- Turns ±170° on a robot arm's base and carries the shoulder. Datum: the base axis and the base reducer's face; "near" is the upper arm's side.
- Base reducer: Ø142 ring, twelve M5 on Ø132, with a Ø65 x 7 bearing above it. The fixed base ends 9 mm below the datum.
- Shoulder axis: level, 149 up, 55 forward. Its reducer (Ø142 ring, twelve M5 on Ø132) enters from the near side and seats 24 mm near of the base axis.
- Shoulder motor plate: from the far side, Ø100 spigot, flange 11 mm behind the reducer's face, four M5 on Ø111.
- The upper arm sweeps past 53 mm near.
- Stop pin: Ø12, 141 mm straight ahead, tip 18 mm below datum, up to 6.5 kN.
- Cables rise through the base axis to four plugs that a fitter must reach. Their sleeve has a Ø60 flange, pressed in above the bearing.
- The arm's cables leave on the near side by a conduit fitting: Ø30 spigot, four M4 on Ø40, 59 up, 28 behind the base axis, seated 46 mm near.
- Shoulder motor cover: on the far side, six M4 on Ø151.
- Two M4 earth screws beside the plugs, on bare metal.
- Torques: 433 N m shoulder, 281 N m base.
- 600 yearly, dusty shops.

Two reducers at right angles, with wiring between them, ask for a hollow body with thick seats. I sand cast it in A356, heat treated to T6. It lies on its side in the mould, parted through the base axis, so that disc and shoulder barrel both draw.

The disc is Ø246 and, with its draft, 28 to 30 mm thick, but only 8 to 11 mm over the ring-shaped hollow, Ø158 to Ø224, that is cored into its underside. The barrel is Ø174, which leaves 16 mm round the reducer's Ø142 seat, but only 9 mm where the wiring room passes below it. The neck's side walls are 9 to 10 mm.

The shoulder's reducer seat and motor spigot are bored from the near side in one clamping, with an 11 mm wall between reducer and motor plate. If they were out of line, the motor would load the reducer's input. Each reducer face is cut back 0.8 mm over the flexing diaphragm and has an O-ring groove outside that.

A lug 20 mm thick holds the pressed stop pin in front. On the far side a window with a lid seat opens onto the plugs, and helps to hold the core. The casting is painted, with its fits and the two earth screws' seats masked.

The part in CadQuery (millimetres):

```python
"""Turret. The origin lies on the base axis, 274 mm below the base reducer's face; -x is forward, -y near and z up.
J1 is the base joint, J2 the shoulder."""

from math import cos, radians, sin, tan
import cadquery as cq

J2_X = -55
J2_Z = 423
DRAFT = 1
STOCK = 2
LEAD = 0.5
FIT = 0.03
PITCH = {3: 0.5, 4: 0.7, 5: 0.8, 6: 1.0, 8: 1.25, 20: 1.5}
ORING_WIDE, ORING_DEEP, ORING_LEAD = 1.35, 0.8, (1.2, 30)  # an O-ring's groove, in cords; length and angle of the lead-in that it passes
DIMPLE, DIMPLE_DEPTH, SCRIBE = 3, 2, (2, 1)  # zero marks: one on either side of each joint, in line at zero
PLUG_ANGLE_APART, PLUG_ANGLE_OFF = 18, 11
WIRING_BOSS = 11
SIZE_32_OUTER, SIZE_32_RIM, SIZE_32_HAT_ORING = 142, 114, (120, 1.5)
SIZE_32_RING_CIRCLE, SIZE_32_RING_BOLTS, SIZE_32_RING_BOLT = 132, 12, 5
RELIEF = 0.8
BALL_50_OUTER, BALL_50_WIDTH, BALL_50_SHOULDER = 65, 7, 60
END_PLAY = 0.2
J2_PLATE_FLANGE, J2_PLATE_SPIGOT, J2_PLATE_CIRCLE, J2_PLATE_BOLT = 122, 100, 111, 5
JOINT_WALL = 11
STOP_R = 141
J1_HAT = 274
J1_SLEEVE_TOP = 286
DISC_R, DISC_UNDER, DISC_TOP, LUG_R, LUG_Z, STOP_PIN = 123, 266, 294, 14, (269, 289), (12, 32)
PIN_MOUTH = 15
NECK_FRONT, NECK_NEAR, NECK_FAR, BARREL_R, BARREL_NEAR, BARREL_FAR = -110, -48, 24, 87, -52, 22
TURRET_SIDE = ((NECK_FRONT, 285), (NECK_FRONT, 350, 30), (-133, 392), (-55, 440), (10, 428), (126, 312), (126, 285))
J2_HAT = -24
J2_WELL = 136
J2_MOUTH = (152, 6.5)
FACET_ANGLE, FACET_WIDTHS, SKIRT = 32, ((284, 30), (380, 3)), 4  # the facet on the neck's near front corner tapers upward: z, width
TURRET_LID = ((-32, 304, 6), (106, 304, 6), (106, 322, 6), (54, 374, 6), (30, 374, 6), (-32, 330, 6))  # over the harness's clamp and plugs
TURRET_WINDOW = ((-19, 316, 5), (88, 316, 5), (88, 329, 5), (57, 360, 5), (26, 360, 5), (-19, 328, 5))
TURRET_LID_SEAT = 25
TURRET_LID_SCREWS = ((-26, 311), (38, 310), (98, 313), (42, 367))
J1_CLIP_AT = (-12.5, 323)
J1_CLIP_SEAT = -32
TURRET_PLUGS_AT, TURRET_PLUGS_LEAN, TURRET_EARTHS = (51.5, 339), -45, ((54, 353), (80, 323))
J2_COVER_CIRCLE = 151
TURRET_FITTING = (28, 333)
FITTING_SEAT = -46
FITTING_D = 54
FITTING_CIRCLE = 40
FITTING_SPIGOT = 30
Y, Z = cq.Vector(0, 1, 0), cq.Vector(0, 0, 1)
ORIGIN = cq.Vector(0, 0, 0)


def spot(axis, level, u=0, v=0):
    return cq.Vector(u, level, v) if axis.y else cq.Vector(u, v, level)


def spots(axis, level, pairs):
    return [spot(axis, level, *pair) for pair in pairs]


def circle(d, count, start=0, at=(0, 0)):
    """Points on a bolt circle."""
    angles = [radians(start + 360 * k / count) for k in range(count)]
    return [(at[0] + d / 2 * cos(a), at[1] + d / 2 * sin(a)) for a in angles]


def span(u0, u1, v0, v1, r=0):
    return [(u0, v0, r), (u1, v0, r), (u1, v1, r), (u0, v1, r)]


def rounded(workplane, corners):
    """The outline through corners (u, v) or (u, v, radius), each corner rounded by its radius."""
    points = [cq.Vector(c[0], c[1]) for c in corners]
    bends = []
    for k, (p, c) in enumerate(zip(points, corners)):
        r = c[2] if len(c) > 2 else 0
        if not r:
            bends.append([p])
            continue
        a, b = (points[k - 1] - p).normalized(), (points[(k + 1) % len(points)] - p).normalized()
        half = a.getAngle(b) / 2
        bends.append([p + a * (r / tan(half)), p + (a + b).normalized() * (r / sin(half) - r), p + b * (r / tan(half))])
    last = bends[0][-1]
    workplane = workplane.moveTo(last.x, last.y)
    for bend in bends[1:] + bends[:1]:
        if (bend[0] - last).Length > 1e-6:
            workplane = workplane.lineTo(bend[0].x, bend[0].y)
        if len(bend) == 3:
            workplane = workplane.threePointArc(bend[1], bend[2])
        last = bend[-1]
    return workplane.close()


def sketch(axis, level, corners):
    """An outline across the axis, through corners (u, v) or (u, v, radius)."""
    return rounded(cq.Workplane("XZ" if axis.y else "XY", origin=spot(axis, level)), corners)


def prism(axis, corners, start, end, draft=0):
    return sketch(axis, start, corners).extrude(start - end if axis.y else end - start, taper=draft)


def drafted(axis, corners, parting, *ends, draft=DRAFT):
    """A sketch on the parting, drawn with draft to one end or to both."""
    body = prism(axis, corners, parting, ends[0], draft)
    for end in ends[1:]:
        body = body.union(prism(axis, corners, parting, end, draft))
    return body


def spun(at, way, section):
    """A revolve about the line through at, from points (radius, height) or (radius, height, fillet)."""
    frame = cq.Plane(at, None, way)
    return rounded(cq.Workplane(cq.Plane(at, frame.xDir, -frame.yDir)), section).revolve(360, (0, 0), (0, 1))


def rod(at, way, d, start, end, bore=0):
    return spun(at, way, [(bore / 2, start), (d / 2, start), (d / 2, end), (bore / 2, end)])


def together(bodies):
    return cq.Workplane("XY").newObject([body.val() for body in bodies])


def bore(at, way, d, depth, lead=LEAD):
    """A round seat with a lead-in."""
    mouth = [(d / 2, -lead), (d / 2 + lead, 0)] if lead else [(d / 2, 0)]
    return spun(at, way, [(0, -depth), (d / 2, -depth), *mouth, (0, 0)])


def spotface(at, way, d, above=3):
    return rod(at, way, d, 0, above)


def backface(at, way, d):
    """A seat for the motor plate's flange on the blind side of the wall, cut through its bore."""
    return rod(at, way, d, -2 * STOCK, 0)


def face_groove(at, way, ring):
    """For an O-ring (bore, cord) between two faces that are bolted metal to metal."""
    d, cord = sum(ring), ring[1]
    return rod(at, way, d + ORING_WIDE * cord, -ORING_DEEP * cord, 0, d - ORING_WIDE * cord)


def oring_lead(at, way, d):
    """A slim cone at the blind end of a bore, cut through it."""
    length, angle = ORING_LEAD
    return spun(at, way, [(0, length), (d / 2, length), (d / 2 + length * tan(radians(angle)), 0), (0, 0)])


def hat_seat(at, way):
    """The relief over a reducer's diaphragm, and the groove for the O-ring on its rim."""
    return [bore(at, way, SIZE_32_RIM, RELIEF, lead=0), face_groove(at, way, SIZE_32_HAT_ORING)]


def dimple(at, way, d=DIMPLE, depth=DIMPLE_DEPTH, point=118):
    """A blind hole, drilled in the jig."""
    return spun(at, way, [(0, -depth - d / 2 / tan(radians(point / 2))), (d / 2, -depth), (d / 2, 1), (0, 1)])


def scribe(y, start, end):
    """An upright line on the near side."""
    width, depth = SCRIBE
    return prism(Y, span(-width / 2, width / 2, start, end, width / 2 - 0.05), y + depth, y - 0.5)


def countersunk_pin_hole(at, way, d, depth, mouth):
    """A through hole, reamed H7."""
    return spun(at, way, [(0, -depth - 1), (d / 2, -depth - 1), (d / 2, (d - mouth) / 2), (mouth / 2 + 1, 1), (0, 1)])


def head_seats(points, way, d, sunk):
    return together(rod(p, way, d, -sunk, 0) for p in points)


def tapped(points, way, size, grip, through=False):
    """Holes for screws that reach grip deep, or threads through a wall so thick."""
    thread = grip + (2.5 if through else 2) * PITCH[size]
    depth = thread + 2 * PITCH[size]
    core = (size - PITCH[size]) / 2
    section = [(0, -depth - core * tan(radians(20))), (core, -depth), (core, -thread), (size / 2, -thread), (size / 2, 0.5), (0, 0.5)]
    return together(spun(p, way, section) for p in points)


def ring_bolts(at=(0, 0)):
    return circle(SIZE_32_RING_CIRCLE, SIZE_32_RING_BOLTS, 180 / SIZE_32_RING_BOLTS, at)


def plate_bolts(at=(0, 0)):
    return circle(J2_PLATE_CIRCLE, 4, 22.5, at)


def angle_screws(at=(0, 0), toward=90):
    """The screws of an angle whose foot points that way."""
    c, s = cos(radians(toward)), sin(radians(toward))
    return [(at[0] + PLUG_ANGLE_OFF * c - v * s, at[1] + PLUG_ANGLE_OFF * s + v * c) for v in (PLUG_ANGLE_APART / 2, -PLUG_ANGLE_APART / 2)]


def joint_wall(centre, mouth, hat):
    """The shoulder's wall. The seats of reducer and motor plate are all cut from the near side, in one clamping.
    The seats of both reducers' outer rings are milled to the middle of H8."""
    return [
        bore(spot(Y, mouth, *centre), -Y, SIZE_32_OUTER + FIT, hat - mouth),
        *hat_seat(spot(Y, hat, *centre), -Y),
        bore(spot(Y, hat + RELIEF, *centre), -Y, J2_PLATE_SPIGOT, JOINT_WALL + STOCK),
        backface(spot(Y, hat + JOINT_WALL, *centre), -Y, J2_PLATE_FLANGE + 1),
        oring_lead(spot(Y, hat + JOINT_WALL, *centre), -Y, J2_PLATE_SPIGOT),
        tapped(spots(Y, hat, ring_bolts(centre)), -Y, SIZE_32_RING_BOLT, JOINT_WALL + STOCK, through=True),
        tapped(spots(Y, hat, plate_bolts(centre)), -Y, J2_PLATE_BOLT, JOINT_WALL, through=True),
    ]


def shifted(pairs, u, v):
    return [(p[0] + u, p[1] + v, *p[2:]) for p in pairs]


J2_AT = (J2_X, J2_Z)
J2_COVER_SCREWS = circle(J2_COVER_CIRCLE, 6)
PLUG_ANGLE_SCREWS = angle_screws(TURRET_PLUGS_AT, TURRET_PLUGS_LEAN)
TURRET_BOSSES = [*PLUG_ANGLE_SCREWS, *TURRET_EARTHS]
BARREL_PLUGS, BARREL_DIMPLES = ((103, 15), (118, 15), (130, 15)), ((180, -46), (204, 8))  # angle from +x, y; the first dimple is J2's zero


def radial(angle):
    return cq.Vector(cos(radians(angle)), 0, sin(radians(angle)))


def neck_facet(wall=0):
    """What is cut off the neck's near front corner, or off the room behind so thick a wall."""
    slope, corner = tan(radians(FACET_ANGLE)), NECK_FRONT + wall / sin(radians(FACET_ANGLE))
    wedge = [(-70, 70 * slope), (-70, -10 * slope), (10, -10 * slope)]
    low, high = (cq.Vector(corner + width, NECK_NEAR, z) for z, width in FACET_WIDTHS)
    outline = sketch(Z, low.z, shifted(wedge, low.x, low.y)).val()
    return cq.Workplane(obj=cq.Solid.extrudeLinear(outline, [], high - low))


def turret_outside():
    plate = rod(ORIGIN, Z, 2 * DISC_R, 250, 300).intersect(drafted(Y, span(-130, 130, DISC_UNDER - 2 * STOCK, DISC_TOP + 2), 0, 130))
    plate = plate.edges().filter(lambda e: e.Center().z > DISC_TOP - 1 and e.Center().y > 1).fillet(2)

    neck = drafted(Y, TURRET_SIDE, 0, NECK_NEAR, NECK_FAR)
    neck = neck.faces(">Y").edges().filter(lambda e: e.Center().x < -100).fillet(6)
    neck = neck.faces("<Y or >Y").edges().filter(lambda e: 20 < e.Center().x < 120 and e.Center().z > 320).fillet(5)
    neck = neck.cut(neck_facet())

    lug = prism(Z, [(-100, -LUG_R - 4), (-100, LUG_R + 4), (-STOP_R - LUG_R, LUG_R - 1, LUG_R - 1), (-STOP_R - LUG_R, 1 - LUG_R, LUG_R - 1)], 260, 295)
    lug = lug.intersect(drafted(Y, span(-170, -90, *LUG_Z), 0, -25, 25))

    front, near, facet = NECK_FRONT - SKIRT, NECK_NEAR - SKIRT, FACET_WIDTHS[0][1] - 2
    skirt = [(front, near + facet * tan(radians(FACET_ANGLE)), 7), (front + facet, near, 12), *span(front, 140, near, NECK_FAR + SKIRT, 10)[1:]]
    above_disc = rod(ORIGIN, Z, 2 * DISC_R - 5, 280, 450)
    barrel = spun(spot(Y, 0, *J2_AT), Y, [(0, BARREL_NEAR - STOCK), (BARREL_R - 0.5, BARREL_NEAR - STOCK), (BARREL_R + 0.5, 0),
                                          (BARREL_R, BARREL_FAR + STOCK + 0.5, 4), (0, BARREL_FAR + STOCK + 0.5)])
    return (
        plate.union(plate.mirror("XZ"))
        .union(drafted(Z, skirt, DISC_TOP, DISC_TOP + 8, draft=36).intersect(above_disc))
        .union(neck.intersect(above_disc.union(prism(Z, span(-150, -20, -60, 60), 320, 450))))
        .union(barrel)
        .union(lug)
        .union(drafted(Y, TURRET_LID, NECK_FAR - 4, TURRET_LID_SEAT + STOCK))
    )


def turret_core():
    centre = spot(Y, 0, *J2_AT)
    room = prism(Y, [(-96, 293, 6), (-96, 400, 6), (24, 400, 6), (102, 322, 6), (102, 293, 6)], NECK_NEAR + 10, NECK_FAR - 9)
    seat_r, hole_r, floor = SIZE_32_OUTER / 2 - STOCK, J2_PLATE_SPIGOT / 2 - STOCK, J2_HAT + JOINT_WALL + STOCK
    well = spun(centre, Y, [(0, -75), (seat_r - 2, -75), (seat_r, J2_HAT - STOCK, 3), (hole_r, J2_HAT - STOCK), (hole_r, floor),
                            (J2_WELL / 2 + 4, floor, 3), (J2_WELL / 2 - 1, 45), (0, 45)])
    return (
        room.faces("|Y").edges().fillet(4)
        .cut(neck_facet(8))
        .cut(rod(centre, Y, 2 * BARREL_R - 14, -60, floor))
        .cut(rod(spot(Y, 0, *J1_CLIP_AT), Y, 16, -60, J1_CLIP_SEAT + STOCK))
        .cut(together(rod(p, Y, WIRING_BOSS, -60, J1_CLIP_SEAT + STOCK) for p in spots(Y, 0, TURRET_BOSSES)))
        .union(well)
        .union(prism(Y, TURRET_WINDOW, 0, TURRET_LID_SEAT + STOCK))
        .union(drafted(Y, TURRET_WINDOW, TURRET_LID_SEAT + STOCK, 45, draft=5))
        .union(rod(ORIGIN, Z, 30, 240, 300))
        .union(spun(ORIGIN, Z, [(79, 245), (112, 245), (112, 285, 4), (79, 285, 4)]))
    )


def fitting_seat(at, level, wall):
    return [
        spotface(spot(Y, level, *at), -Y, FITTING_D + 2),
        bore(spot(Y, level, *at), -Y, FITTING_SPIGOT, wall + 1),
        tapped(spots(Y, level, circle(FITTING_CIRCLE, 4, 45, at)), -Y, 4, wall, through=True),
    ]


centre, shoulder = spot(Y, 0, *J2_AT), J1_HAT + BALL_50_WIDTH + END_PLAY
cuts = [
    turret_core(),
    prism(Z, span(-DISC_R - 1, DISC_R + 1, -DISC_R - 1, DISC_R + 1), DISC_UNDER, DISC_UNDER - 3 * STOCK),
    bore(spot(Z, DISC_UNDER), -Z, SIZE_32_OUTER + FIT, J1_HAT - DISC_UNDER),
    *hat_seat(Z * J1_HAT, -Z),
    bore(Z * (J1_HAT + RELIEF), -Z, BALL_50_OUTER, shoulder - J1_HAT - RELIEF),
    bore(Z * shoulder, -Z, BALL_50_SHOULDER, J1_SLEEVE_TOP - shoulder),
    tapped(spots(Z, J1_HAT, ring_bolts()), -Z, 5, 11),
    countersunk_pin_hole(spot(Z, LUG_Z[1], -STOP_R), Z, STOP_PIN[0] - FIT, LUG_Z[1] - LUG_Z[0], PIN_MOUTH),
    spotface(centre + Y * BARREL_NEAR, -Y, 2 * BARREL_R + 4),
    spotface(centre + Y * BARREL_FAR, Y, 2 * BARREL_R + 4),
    bore(centre + Y * BARREL_NEAR, -Y, *J2_MOUTH, lead=0),
    *joint_wall(J2_AT, BARREL_NEAR + J2_MOUTH[1], J2_HAT),
    tapped(spots(Y, BARREL_FAR, shifted(J2_COVER_SCREWS, *J2_AT)), Y, 4, 9),
    *fitting_seat(TURRET_FITTING, FITTING_SEAT, 8),
    prism(Y, span(TURRET_LID[0][0] - 4, TURRET_LID[1][0] + 4, TURRET_LID[0][1] - 3, TURRET_LID[3][1] + 3, 11), TURRET_LID_SEAT, TURRET_LID_SEAT + 3),
    tapped(spots(Y, TURRET_LID_SEAT, TURRET_LID_SCREWS), Y, 4, 10, through=True),
    head_seats([spot(Y, J1_CLIP_SEAT + STOCK, *J1_CLIP_AT)], Y, 11, STOCK),
    head_seats(spots(Y, J1_CLIP_SEAT + STOCK, TURRET_BOSSES), Y, WIRING_BOSS + 2, STOCK),
    tapped(spots(Y, J1_CLIP_SEAT, [J1_CLIP_AT, *TURRET_BOSSES]), Y, 4, 8),
    scribe(-DISC_R, DISC_UNDER - 2, DISC_UNDER + 11),  # J1 zero
]
for angle, y in BARREL_PLUGS:
    cuts.append(tapped([centre + Y * y + radial(angle) * BARREL_R], radial(angle), 4, 6))
for angle, y in BARREL_DIMPLES:
    cuts.append(dimple(centre + Y * y + radial(angle) * BARREL_R, radial(angle)))

result = turret_outside()
for cut in cuts:
    result = result.cut(cut)
```
